The shroud covers an engine's fan, leads its air to the cylinder and carries the pull starter. Positions are x, y from the crankshaft, seen from the engine; "out" is outward from the engine's face.

1. Engine threads, M6: (-82, 79), 13 mm out; (74.5, 121.5), (84, -95.5) and (-74, -100), at the face.
2. Fan: 170 mm across, front 45 mm out, turning anticlockwise. Cylinder beyond x = 130, level with the engine's face at most.
3. Starter: flange 175 mm across, 70 mm out, on three M6 square nuts equally spaced on a 160 mm circle. It needs a 130 mm air inlet and pulls sideways with 200 N, 91.5 mm out.
4. Ignition coil: x = 70 to 100, up to y = 104, 18 mm out.
5. Stop switch: keyed opening to its drawing, y = 30.5, 33.5 mm out, -x side.
6. Room: 320 x 270 mm. Outdoor use; 200,000 a year.

At this volume a drawn steel pan pays for its dies: 1 mm DC01, restruck, trimmed, pierced and powder coated. Its walls have 1.5 degrees of draft.

The wall's arc is centred off the crankshaft, so its distance grows from about 98 mm at the top to 113 mm, the way the fan turns. A 45 degree ramp then lifts the air towards the cylinder. The pan is drawn closed there and trimmed open.

The starter's seat stands 3 mm proud of the floor, with twelve 7 mm holes and a lipped inlet of 138 mm. A bulge out to y = 109 clears the coil.

The starter's pull tips the shroud with 200 N x 91.5 mm = 18 N m, about 100 N across ears some 180 mm apart. Four pressed gussets stiffen the corner beside the two lower ears. Ear holes are 7.5 mm for M6.

CAD program (FreeCAD, mm):

```python
"""Fan shroud. z runs towards the engine, whose face lies at RIM_Z: a point's distance out is RIM_Z - z."""

from math import atan2, cos, degrees, radians, sin, sqrt, tan

import FreeCAD as App
import Part
from FreeCAD import Vector

BOLT_CIRCLE_R, BOLT_HOLE_D, SEAT_HOLES = 80, 7, 12
CASE_H = 35
SHROUD_T, SHROUD_DRAFT = 1, 1.5
SEAT_Z = CASE_H + SHROUD_T
FLOOR_Z, RIM_Z = 39, 105  # depth
FLOOR_ROUND, RIM_ROUND, LIP = 10, 3.2, 2.7
SEAT_R, INLET_R, INLET_LIP_R, INLET_LIP_H = 89.3, 69, 72, 2.3
SCROLL_AT, SCROLL_R, SCROLL_ARC = (-3, -7), 105.5, 157
SCROLL_CORNER, DUCT_ANGLE = (56.5, -102), 40
RAMP_X, RAMP_ANGLE, DRAW_END = 122, 45, 210  # the pan is drawn closed, and the outlet trimmed open
BULGE_Y = 80  # the bulge starts here, inside the scroll
BULGE_PLAN = [(-6, 51), (220, 51), (220, 109), (62, 109, 16)]  # room for the ignition coil
BULGE_SIDE = [(20, 104), (62, 78, 30), (106, 78, 20), (119, 91, 14), (DRAW_END, 91), (DRAW_END, 130), (20, 130)]
LOW_EAR_ANGLE, LOW_EAR_DROP = 132.5, 13
GUSSETS, GUSSET_R = [(-74.5, -83, 47), (-57.5, -95.5, 58), (67, -92.5, 120), (83, -79, 130)], 4.5  # x, y, heading
EAR_HOLES = [(-82, 79, RIM_Z - LOW_EAR_DROP), (74.5, 121.5, RIM_Z), (84, -95.5, RIM_Z), (-74, -100, RIM_Z)]  # engine face: four M6
EAR_HOLE_D = 7.5
EARS = [
    [(-85, 46), (-96.5, 47), (-90, 58.5, 20), (-90, 87, 8), (-57.5, 87, 20), (-48, 91.2), (-48, 75)],
    [(10, 90), (10, 101), (33, 101.5, 60), (67.5, 115, 7), (68.3, 128, 6), (80.7, 128, 6), (82, 115.3, 7), (116, 111.4, 30), (140, 111.4), (140, 90)],
    [(-93.5, -64), (-80.5, -109, 8), (92, -104.5, 8), (99, -70, 14), (110, -60.5), (90, -60)],
]
OUTLET_PLAN = [(130, 125), (134.5, 102, 30), (135.5, 74, 50), (163.5, 44, 14), (163.5, -8, 14), (150, -32), (150, -60), (260, -60), (260, 125)]
OUTLET_SIDE = [(110, 110), (110, 105.2), (127, 105.2, 12), (135.5, 91, 10), (151, 83.5, 15), (170, 83.5), (170, 110)]
SWITCH_Y, SWITCH_Z, SWITCH_SPAN = 30.5, 71.5, (-115, -85)
SWITCH_HOLE = [  # keyed hole for the engine's stop switch
    (1.7, -10.2, 0.6), (7, -8, 4), (9, -3, 3), (6, 3, 2), (6, 11, 1.5), (1.5, 12.3, 0.8), (1.5, 7.4, 0.8), (-2.5, 7.4, 0.8),
    (-2.5, 12.3, 0.8), (-5.7, 11.5, 1), (-5.7, 4.5, 0.6), (-7.8, 3.2, 0.5), (-8.7, 7, 0.6), (-10.6, 5.8, 0.6), (-9.1, 0, 3),
    (-9, -5, 3), (-6, -8.5, 3), (-1.7, -10.2, 0.6), (-1.7, -7.2, 0.6), (1.7, -7.2, 0.6),
]


def radial(r, angle, z=0):
    return Vector(r * cos(radians(angle)), r * sin(radians(angle)), z)


def closed(runs):
    """The closed wire through the runs, each a point or an arc's three points, with straight lines between."""
    edges = []
    for before, run in zip(runs[-1:] + runs, runs):
        if before[-1].distanceToPoint(run[0]) > 1e-6:
            edges.append(Part.LineSegment(before[-1], run[0]).toShape())
        if len(run) == 3:
            edges.append(Part.Arc(*run).toShape())
    return Part.Wire(edges)


def outline(corners, grow=0):
    """A polygon with its corners rounded, grown all round. To grow, it must run anticlockwise."""
    points = [Vector(*c[:2]) for c in corners]
    runs = []
    for i, (_, _, *radius) in enumerate(corners):
        before = (points[i] - points[i - 1]).normalize()
        after = (points[(i + 1) % len(points)] - points[i]).normalize()
        outward = Vector(before.y + after.y, -before.x - after.x, 0)
        corner = points[i] + outward * (grow / (1 + before.dot(after)))
        if radius:
            r = radius[0] + (grow if before.cross(after).z > 0 else -grow)
            half_turn = before.getAngle(after) / 2
            reach = r * tan(half_turn)
            middle = corner + (after - before).normalize() * (r / cos(half_turn) - r)
            runs.append([corner - before * reach, middle, corner + after * reach])
        else:
            runs.append([corner])
    return closed(runs)


def scroll(grow):
    """The inside of the shroud's wall at the rim."""
    centre, corner, radius = Vector(*SCROLL_AT), Vector(*SCROLL_CORNER), 36
    end = centre + radial(SCROLL_R, 90 + SCROLL_ARC)
    along = (corner - end).normalize()
    inward = Vector(-along.y, along.x, 0)
    heading = degrees(atan2(along.y, along.x))

    # centres of the two rounded corners
    drop = (centre - corner).dot(inward) - radius
    first = centre - inward * drop - along * sqrt((SCROLL_R - radius) ** 2 - drop**2)
    second = corner + inward * radius - along * (radius * tan(radians(DUCT_ANGLE - heading) / 2))
    meet = degrees(atan2(first.y - centre.y, first.x - centre.x)) % 360

    arcs = [
        [at + radial(r + grow, angle) for angle in (a, (a + b) / 2, b)]
        for at, r, a, b in (
            (centre, SCROLL_R, 90, meet),
            (first, radius, meet, heading + 270),
            (second, radius, heading + 270, DUCT_ANGLE + 270),
        )
    ]
    x, duct = DRAW_END + grow, arcs[-1][-1]
    duct_end = Vector(x, duct.y + (x - duct.x) * tan(radians(DUCT_ANGLE)), 0)
    return closed(arcs + [[duct_end], [Vector(x, centre.y + SCROLL_R + grow, 0)]])


def drafted(plan, grow, low, high):
    """The solid with the grown plan as its top, narrowing downwards by the draft."""
    shrink = (high - low) * tan(radians(SHROUD_DRAFT))
    upper = plan(grow).translated(Vector(0, 0, high))
    lower = plan(grow - shrink).translated(Vector(0, 0, low))
    faces = [Part.Face(upper), Part.Face(lower)]
    for above, below in zip(upper.Edges, lower.Edges):
        a, b, c, d = [edge.valueAt(t) for edge in (above, below) for t in edge.ParameterRange]
        if isinstance(above.Curve, Part.Circle):
            angle = degrees(above.LastParameter - above.FirstParameter)
            side = Part.LineSegment(c, a).toShape()
            faces.append(side.revolve(above.Curve.Center, above.Curve.Axis, angle))
        else:
            faces.append(Part.Face(Part.makePolygon([a, b, d, c, a])))
    return Part.Solid(Part.Shell(faces))


def standing(wire, heading=0):
    """The face of a flat wire stood upright, its x along the heading and its y up."""
    upright = wire.rotated(Vector(0, 0, 0), Vector(1, 0, 0), 90)
    return Part.Face(upright.rotated(Vector(0, 0, 0), Vector(0, 0, 1), heading))


def middle_of(edge):
    return edge.valueAt(edge.getParameterByLength(edge.Length / 2))


def along_y(edge):
    return edge.BoundBox.XLength < 0.01 and edge.BoundBox.ZLength < 0.01


def faces_below(body, limit):
    """The faces of the body whose normal points down, with its z under the limit."""
    found = []
    for face in body.Faces:
        u0, u1, v0, v1 = face.ParameterRange
        if face.normalAt((u0 + u1) / 2, (v0 + v1) / 2).z < limit:
            found.append(face)
    return found


def seam(body, *parts):
    """The edges of the body along which its joined parts meet."""

    def shared(edge):
        point = Part.Vertex(middle_of(edge))
        return all(part.distToShape(point)[0] < 1e-3 for part in parts)

    return [edge for edge in body.Edges if not edge.Degenerated and shared(edge)]


def blended(body, part, radius, wanted=lambda edge: True):
    """The body joined to the part, with the wanted edges of their seam filleted."""
    joined = body.multiFuse(part.Solids).removeSplitter()
    return joined.makeFillet(radius, [edge for edge in seam(joined, body, part) if wanted(edge)])


def shroud_form(skin):
    """All that lies above the drawn pan's inner face (skin 0) or its outer face (skin = thickness)."""
    top = RIM_Z + 10

    bulge_side = standing(outline(BULGE_SIDE, skin)).translated(Vector(0, BULGE_Y - skin, 0))
    bulge = drafted(lambda grow: outline(BULGE_PLAN, grow), skin, top - 45, top).common(
        bulge_side.extrude(Vector(0, 100, 0))
    )
    bulge = bulge.makeFillet(
        13 + skin,
        [edge for face in faces_below(bulge, -0.3) for edge in face.Edges if middle_of(edge).y > SCROLL_R],
    )

    plate = Part.makeBox(390, 290, 20 + skin, Vector(50 - 390 / 2, 5 - 290 / 2, RIM_Z - skin))
    low = RIM_Z - LOW_EAR_DROP
    low_ear = (
        standing(
            outline([(-32, RIM_Z + 5), (-14, low, 8), (14, low, 8), (32, RIM_Z + 5)], skin), LOW_EAR_ANGLE + 90
        )
        .translated(Vector(*SCROLL_AT))
        .extrude(radial(135, LOW_EAR_ANGLE))
    )
    flange = blended(plate, low_ear, 8 - skin, lambda edge: edge.Length > 130)

    # walls, outlet ramp and floor
    form = drafted(scroll, skin + 10 * tan(radians(SHROUD_DRAFT)), FLOOR_Z - skin, top)
    x, z = RAMP_X + skin * tan(radians(RAMP_ANGLE / 2)), FLOOR_Z - skin
    slope = tan(radians(RAMP_ANGLE))
    ramp_side = Part.makePolygon([
        Vector(x - 10, -150, z - 10 * slope),
        Vector(x + 150, -150, z - 10 * slope),
        Vector(x + 150, -150, z + 150 * slope),
        Vector(x - 10, -150, z - 10 * slope),
    ])
    below_ramp = Part.Face(ramp_side).extrude(Vector(0, 300, 0))
    form = form.cut(below_ramp)
    ramp_foot = min(filter(along_y, form.Edges), key=lambda edge: edge.BoundBox.ZMin)
    form = form.makeFillet(8 + skin, [ramp_foot])
    form = form.makeFillet(
        FLOOR_ROUND + skin,
        [edge for face in faces_below(form, -0.5) for edge in face.Edges if not along_y(edge)],
    )

    # starter seat with the inlet's lip
    lip, seat, z = INLET_LIP_R - skin * tan(radians(22.5)), SEAT_R + skin * tan(radians(30)), SEAT_Z - skin
    seat_form = standing(
        outline([(0, z + INLET_LIP_H), (lip - INLET_LIP_H, z + INLET_LIP_H, 2.4 - skin), (lip, z, 1.6 + skin),
                 (seat, z, 2 + skin), (seat + 6, z + 10.4), (0, z + 10.4)])
    ).revolve(Vector(0, 0, 0), Vector(0, 0, 1), 360)
    form = blended(form, seat_form, 2.8 - skin)

    # coil bulge, flange and gussets
    form = blended(form, bulge, 6 - skin, lambda edge: middle_of(edge).z < top - 0.1)
    form = blended(form, flange, RIM_ROUND - skin)
    gussets = Part.makeCompound([
        Part.makeCylinder(GUSSET_R + skin, 24, Vector(0, 0, -12))
        .rotated(Vector(0, 0, 0), Vector(0, 1, 0), -45)
        .rotated(Vector(0, 0, 0), Vector(0, 0, 1), heading)
        .translated(Vector(x, y, RIM_Z - 1.5))
        for x, y, heading in GUSSETS
    ])
    return blended(form, gussets, 2.4 - skin)


inner, outer = shroud_form(0), shroud_form(SHROUD_T)

height = RIM_Z + 1
up = Vector(0, 0, height)
shroud = Part.Face(scroll(LIP)).extrude(up)
shroud = shroud.multiFuse([Part.Face(outline(ear)).extrude(up) for ear in EARS]).removeSplitter()

holes = [Part.makeCylinder(INLET_R, height)]
for i in range(SEAT_HOLES):
    holes.append(Part.makeCylinder(BOLT_HOLE_D / 2, height, radial(BOLT_CIRCLE_R, i * 360 / SEAT_HOLES)))
for x, y, _ in EAR_HOLES:
    holes.append(Part.makeCylinder(EAR_HOLE_D / 2, height, Vector(x, y, 0)))

outlet_side = standing(outline(OUTLET_SIDE)).translated(Vector(0, -150, 0)).extrude(Vector(0, 300, 0))
shroud = (
    shroud.cut(Part.Face(outline(OUTLET_PLAN)).extrude(up))
    .cut(holes)
    .cut(outlet_side)
    .common(outer)
    .cut(inner)
)
switch_hole = (
    standing(outline(SWITCH_HOLE), 90)
    .translated(Vector(SWITCH_SPAN[0], SWITCH_Y, SWITCH_Z))
    .extrude(Vector(SWITCH_SPAN[1] - SWITCH_SPAN[0], 0, 0))
)

result = shroud.cut(switch_hole).removeSplitter()
Part.show(result)
```
